The bumper round a robot's foot is one floating ring assembly. Eight small links join its two hoops and hang it from rubber mounts. Radii are from the robot's axis, heights from the floor.
- Lower hoop: aluminium flat bar on edge, 3 mm thick, outer radius 309 mm, top at height 54 mm.
- Upper hoop: aluminium tube, 25 mm across, on a 325 mm radius at height 69 mm.
- Rubber mount: 15 mm across, M4 thread, axis at radius 297 mm, lower face at height 57 mm.
- Just inboard stands a fixed pillar, 12 mm across, at radius 274 mm. The bumper may move inward by 10 mm; then this part must stop it there.
- A foot on the upper hoop, midway between two links, loads each with up to 150 N, downward.
- The joints are permanent. We need 80 a year.

Between the lower hoop's top and the mount's face lie exactly 3 mm, so a flat 3 mm plate fills the gap and touches everything it has to join. It is laser-cut from aluminium, because both hoops are aluminium and it is welded to them.

The inner end lies at radius 290 mm. The pillar's outer face is at 280, so the tip meets it after the 10 mm allowed. With the hole at the mount's own radius, the mount's rim, at 297 − 7.5 = 289.5, would stand 0.5 mm past the tip and strike the pillar first, after 9.5 mm. So the hole lies at radius 298 and draws the mount's lower end out by 1 mm. The rim is then at 290.5, the tip meets the pillar first, and no separate stop is needed. The mount's upper end stays at 297. Its rubber, which shears by 10 mm in a bump, takes this 1 mm easily, and all eight mounts pull evenly, so the bumper stays centred. With the upper end moved out too, only 0.3 mm would be left between mount and tube at full travel, instead of 1.1. The outer end is cut to an arc of 321 mm radius, which follows the tube's lower flank and leaves a close joint for the weld.

A 4.5 mm hole at radius 298 takes the mount's screw from below; the mount is pushed out to it by hand. The worst bending is at the tube's weld, 23 mm outboard of this screw. If the flat hoop took no share, it would be 150 × 23 / (24 × 3² / 6) = 96 N/mm². Beside a weld the alloy yields at about 90, so the tab counts on the hoop's help: to be tested. The inner corners are rounded at 3 mm.

The part in CadQuery (millimetres):

```python
"""Hoop tab. Welded onto the lower hoop and under the upper one (LOWER_RIM here), it hangs on a rubber mount; its tip stops on a pillar.
The origin is on the robot's axis; z = 0 is the tab's top face, 57 above the floor."""

import math
import cadquery as cq

BOND = 0.15  # gap at the tube, for the weld
BARREL_BOTTOM = 83
LOWER_RIM_D, LOWER_RIM_R, LOWER_RIM_Z = 25, 325, 69
RING_T = 4
FOOT_RING_Z = BARREL_BOTTOM - RING_T
PILLAR_D = 12
PILLAR_R = 274
HOOP_T = 3
HOOP_GIVE = 10
HOOP_TAB_W = 24
MOUNT_H = 22
MOUNT_R = 298  # the mount's lower end, drawn out 1 from its upper end, so that the tip meets the pillar before the mount does
HOOP_TAB_Z = FOOT_RING_Z - MOUNT_H
CLEAR = {3: 3.4, 4: 4.5, 5: 5.5, 6: 6.6}


def ring_edge(radius, diameter, rise):
    """The radius at which a flat ring meets the inside of a rim, that far above or below the rim's middle."""
    return radius - math.sqrt((diameter / 2) ** 2 - rise ** 2) - BOND


tip = PILLAR_R + PILLAR_D / 2 + HOOP_GIVE
edge = ring_edge(LOWER_RIM_R, LOWER_RIM_D, LOWER_RIM_Z - HOOP_TAB_Z)
corner = math.sqrt(edge ** 2 - (HOOP_TAB_W / 2) ** 2)

result = (
    cq.Workplane("XY")
    .moveTo(tip, -HOOP_TAB_W / 2)
    .lineTo(corner, -HOOP_TAB_W / 2)
    .threePointArc((edge, 0), (corner, HOOP_TAB_W / 2))
    .lineTo(tip, HOOP_TAB_W / 2)
    .close()
    .extrude(-HOOP_T)
    .edges("|Z and <X")
    .fillet(3)
    .faces(">Z")
    .workplane(origin=(MOUNT_R, 0, 0))
    .hole(CLEAR[4])
)
```
